Each side of a panel gripper hangs from one plate that runs on two rails. Datum: top of the plate, midway between its two carriages; x outward, y across.

- Carriages on top at y = ±44 mm, each 92 mm long and 44 mm wide, with M5 threads at ±25 by ±16 mm about its middle.
- Nut bracket on top at x = 1 mm: M6 threads at ±13 by ±13 mm and two 6 mm pins at y = ±13 mm, one round and one a diamond.
- Air cylinder below at x = 60 mm, 54.5 mm square: M6 threads at ±19 by ±19 mm.
- Hanger below, x = 89 to 135 mm, 70 mm wide: M8 threads at x = 98 and 126, y = ±25 mm.
- The plate's inner edge, at x = −50 mm, meets the end stop.
- Loads: 1.2 kN down at x = 60 mm; the cylinder presses 750 N against the hanger.
- 3,000 a year.

Four neighbours bolt to this plate from two sides, so the screw heads set its thickness. I mill it from 15 mm 6061-T6, 185 × 140 mm, running from the stop edge to the outer end of the hanger.

The cylinder and hanger screws go down from the top. The inner cylinder screws lie partly under the carriages, so their heads are sunk 7 mm. The M8 heads are sunk 8 mm, which leaves 7 mm of metal under them. The carriage and bracket screws come from below through plain holes, so the whole unit can be taken off the carriages from underneath.

Bending is small. The cylinder's 750 N and the 1.2 kN load both pull on the hanger, from a line 52 mm away. Together they make 101 N m, or 19 MPa over the full section, and 6061-T6 yields at about 240 MPa. Two reamed 6 mm holes set the nut bracket, and with it the line of the screw. The corners have a 6 mm radius.

The part in CadQuery (millimetres):

```python
"""Slide plate. The origin is the middle of the whole gripper, at the robot's flange: the brief's datum lies at x = 385, y = 0, z = -176, with the same axes."""

import cadquery as cq


def corners(x, y, about=(0, 0)):
    return [(about[0] + i * x, about[1] + j * y) for i, j in ((1, 1), (-1, 1), (-1, -1), (1, -1))]


BEAM_BOTTOM = -146
RAIL_Y = 44
RAIL_HIGH = 30
CARRIAGE_AT = 385
CARRIAGE_SCREWS = corners(25, 16)
NUT_FROM = 365
NUT_TO = 407
NUT_AT = (NUT_FROM + NUT_TO) / 2
SLIDE_FROM, SLIDE_TO, SLIDE_WIDE, SLIDE_TOP, SLIDE_UNDER = 335, 520, 140, BEAM_BOTTOM - RAIL_HIGH, -191
HANGER_FROM = 474
CYLINDER_AT = 445
HANGER_SCREWS = corners(14, 25, ((HANGER_FROM + SLIDE_TO) / 2, 0))
CYLINDER_SCREWS, BRACKET_SCREWS = corners(19, 19, (CYLINDER_AT, 0)), corners(13, 13, (NUT_AT, 0))
BRACKET_DOWELS = [(NUT_AT, y) for y in (-13, 13)]
CARRIAGE_BOLTS = [(CARRIAGE_AT + u, side * RAIL_Y + v) for side in (1, -1) for u, v in CARRIAGE_SCREWS]

plate = (
    cq.Workplane("XY", origin=(0, 0, SLIDE_TOP))
    .moveTo((SLIDE_FROM + SLIDE_TO) / 2, 0)
    .rect(SLIDE_TO - SLIDE_FROM, SLIDE_WIDE)
    .extrude(SLIDE_UNDER - SLIDE_TOP)
    .edges("|Z")
    .fillet(6)
)

# jaw unit screws
plate = plate.pushPoints(CYLINDER_SCREWS).cboreHole(6.6, 11, 7)

# carriage screws
plate = plate.pushPoints(CARRIAGE_BOLTS).hole(5.5)

# nut bracket screws
plate = plate.pushPoints(BRACKET_SCREWS).hole(6.6)

# hanger screws
plate = plate.pushPoints(HANGER_SCREWS).cboreHole(9, 14, 8)

# dowels
plate = plate.pushPoints(BRACKET_DOWELS).hole(6)

result = plate
```
